As a tool changer hands over a tool, a roller on each side of its fork runs onto a steel track and steadies it.
- The tracks are cut for followers of 27 mm diameter.
- The roller turns with a PTFE-lined bush that it must hold firmly: 17 mm outside, 11 mm long behind a flange 23 mm across and 1 mm thick. The corner under the flange is not sharp.
- Between the flange and the circlip on the other side there is 11.15 mm.
- It spins up to an estimated 700 rpm for a fraction of a second, a million times, among chips and coolant.
- Two go on each fork: 3,000 a year.

A roller that starts from rest on a steel track each time needs a hard rim. I use 100Cr6, turned, hardened through and ground inside and out. The section is an even 5 mm ring, which hardens without much distortion.

The width is 11 mm, matching the bush and leaving 0.15 mm before the circlip. The bore is 17 H7, so the bush holds by its press fit and needs no other fastening.

The two ends of the bore differ. On the flange's side the chamfer is 1 mm, to clear the corner under the flange and to start the bush. On the other it is 0.3 mm, which only breaks the edge. The rim's edges are rounded to 0.8 mm, so the roller climbs onto the track without digging in.

CAD program (FreeCAD, mm):

```python
"""Guide roller."""

import FreeCAD as App
import Part
from FreeCAD import Vector

BUSH_OD = 17
ROLLER_D = 27
ROLLER_W = 11
ROLLER_EDGE = 0.8
BORE_EDGE = 0.3
FLANGE_T = 1
d = ROLLER_D
bore = BUSH_OD
width = ROLLER_W
lead = FLANGE_T

body = Part.makeCylinder(d / 2, width)
body = body.makeFillet(ROLLER_EDGE, [e for e in body.Edges if isinstance(e.Curve, Part.Circle)])
body = body.cut(Part.makeCylinder(bore / 2, width))
for z, size in ((0, lead), (width, BORE_EDGE)):
    rim = [
        e
        for e in body.Edges
        if isinstance(e.Curve, Part.Circle)
        and abs(e.Curve.Radius - bore / 2) < 1e-4
        and e.Curve.Center.isEqual(Vector(0, 0, z), 1e-4)
    ]
    body = body.makeChamfer(size, rim)

result = body
Part.show(result)
```
